A lever is clamped on the end of a robot's shoulder shaft by a bought locking assembly. This part backs it up: it must keep the lever from creeping off the shaft, and it covers the assembly.

- The shaft's end has an M45 x 1.5 thread and stands 15 mm out of the lever's flat outer face.
- Around the shaft the lever has a recess of Ø75. The locking assembly's screw heads lie 1 mm below the face. The lever's hub is Ø130.
- Axial load about 1.2 kN. The shaft swings to and fro all day, so the part must not work loose.
- It has to come off with hand tools when the lever is serviced.
- Open to spatter and dust.
- Yearly need: 10.

A round nut does both jobs. It is turned from C45 with an M45 x 1.5 thread, and at 14 mm thick it uses nearly all of the shaft's free end.

The Ø75 recess sets the diameter. At Ø92 the nut covers it and still rests on a ring about 8 mm wide of the lever's face.

To-and-fro motion loosens plain nuts. An M6 set screw runs right through, 40.5 mm from the axis, which puts its tip on the lever just outside the recess. Tightened, it jams the nut's thread against the shaft's without marking that thread.

Flats for a wrench this size would be clumsy, so four Ø6 holes on Ø72 take a pin spanner. They are 7 mm deep and stay blind, which keeps dust out of the recess.

The model, in build123d:

```python
"""Lever nut."""

from dataclasses import dataclass
from math import cos, radians, sin, tan
from build123d import *

PITCH = {3: 0.5, 4: 0.7, 5: 0.8, 6: 1, 8: 1.25, 10: 1.5, 12: 1.75, 16: 2, 20: 2.5}
X, Y, Z = Vector(1, 0, 0), Vector(0, 1, 0), Vector(0, 0, 1)


def polar(radius, angle):
    return radius * cos(radians(angle)), radius * sin(radians(angle))


def ring(circle, count, start=0, centre=(0, 0)):
    return tuple((centre[0] + u, centre[1] + v) for u, v in (polar(circle / 2, start + k * 360 / count) for k in range(count)))


def rounded(corners):
    """The edges round corners (u, v) or (u, v, radius)."""
    arcs = []
    for before, corner, after in zip(corners[-1:] + corners[:-1], corners, corners[1:] + corners[:1]):
        tip, radius = Vector(*corner[:2]), corner[2] if len(corner) > 2 else 0
        back, on = (Vector(*before[:2]) - tip).normalized(), (Vector(*after[:2]) - tip).normalized()
        half = radians(back.get_angle(on)) / 2
        crown = tip + (back + on).normalized() * (radius / sin(half) - radius) if radius else None
        arcs.append((tip + back * (radius / tan(half)), crown, tip + on * (radius / tan(half))))
    edges = []
    for (start, crown, end), (following, _, _) in zip(arcs, arcs[1:] + arcs[:1]):
        if crown is not None:
            edges.append(Edge.make_three_point_arc(start, crown, end))
        if (following - end).length > 1e-5:
            edges.append(Edge.make_line(end, following))
    return edges


def outline(corners, plane=Plane.XY):
    face = Face(Wire(rounded(corners)))
    return plane * (face if face.normal_at().Z > 0 else -face)


def front(corners, y=0):
    """A sketch in x and z; it extrudes toward -y."""
    return outline(corners, Plane.XZ.offset(-y))


def chamfered(profile):
    """Points (radius, z) of a turned profile given as (diameter, z) or (diameter, z, chamfer)."""
    tips, points = [Vector(p[0] / 2, p[1]) for p in profile], []
    for k, corner in enumerate(profile):
        if len(corner) > 2:
            points += [tips[k] + (tips[n % len(tips)] - tips[k]).normalized() * corner[2] for n in (k - 1, k + 1)]
        else:
            points.append(tips[k])
    return [(p.X, p.Y) for p in points]


def turned(profile):
    """The half section of a turned piece, to revolve about Z."""
    return front(chamfered(profile))


@dataclass(frozen=True)
class Seat:
    """A flat face: a point on it, the way it looks, and the two directions in which spots on it are given."""

    origin: Vector
    way: Vector
    u: Vector
    v: Vector

    def point(self, spot=(0, 0), above=0):
        return self.origin + self.u * spot[0] + self.v * spot[1] + self.way * above

    def place(self, spot=(0, 0), above=0):
        return Location(Plane(self.point(spot, above), x_dir=self.u, z_dir=self.way))

    def raised(self, above):
        return Seat(self.point(above=above), self.way, self.u, self.v)

    def flipped(self):
        return Seat(self.origin, -self.way, self.u, self.v)


def seat(way, x=0, y=0, z=0):
    return Seat(Vector(x, y, z), way, *((Y, Z) if way.X else (X, Z) if way.Y else (X, Y)))


TOP = seat(Z)


@dataclass(frozen=True)
class Bore:
    """A hole: "drill", "tap", "ream", or flat-bottomed "pocket" and "seat" (bored to H7)."""

    kind: str
    at: Vector
    way: Vector
    d: float
    depth: float
    through: bool = False
    lead: float = 0  # 45 degree chamfer or countersink at the mouth
    pitch: float = 0

    @property
    def drill(self):
        return round(round((self.d - self.pitch - 0.2 * (self.kind == "ream")) * 20) / 20, 2)

    @property
    def drilled(self):
        return self.depth + (0 if self.through else {"tap": 2 * self.pitch, "ream": 1}.get(self.kind, 0))

    def solid(self):
        wall = [(0, 0), (self.d + 2 * self.lead, 0)] + [(self.d, -self.lead)] * bool(self.lead) + [(self.d, -self.depth)]
        if self.through or self.kind in ("pocket", "seat"):
            wall += [(0, -self.depth)]
        else:
            wall += [(self.drill, -self.depth), (self.drill, -self.drilled)] * (self.kind != "drill")
            wall += [(0, -self.drilled - self.drill / 2 / tan(radians(70)))]
        return Plane(self.at, z_dir=self.way) * Solid.revolve(turned(wall), 360, Axis.Z)


def bores(kind, face, d, depth, spots=((0, 0),), through=False, lead=None, pitch=0):
    lead = 0.5 * (kind in ("seat", "ream")) if lead is None else lead
    return [Bore(kind, face.point(s), face.way, d, depth, through, lead, pitch or (PITCH[d] if kind == "tap" else 0)) for s in spots]


def cut(holes):
    add([hole.solid() for hole in holes], mode=Mode.SUBTRACT)


SHOULDER_BEARING = (45, 75, 20)
SHAFT_D = SHOULDER_BEARING[0]
LEVER_NUT_H = 14
LEVER_NUT = [(SHAFT_D, 0, 0.3), (92, 0, 0.5), (92, LEVER_NUT_H, 2), (SHAFT_D, LEVER_NUT_H, 0.3)]
LEVER_NUT_LOCK = polar(40.5, 45)  # a set screw, which bears on the lever
LEVER_NUT_HOLES = [
    *bores("drill", TOP.raised(LEVER_NUT_H), 6, 7, ring(72, 4)),  # for a pin spanner
    *bores("tap", TOP.raised(LEVER_NUT_H), 6, LEVER_NUT_H, [LEVER_NUT_LOCK], True),
]
profile = LEVER_NUT
holes = LEVER_NUT_HOLES

with BuildPart() as part:
    revolve(turned(profile), Axis.Z)
    if holes:
        cut(holes)

result = part.part
```
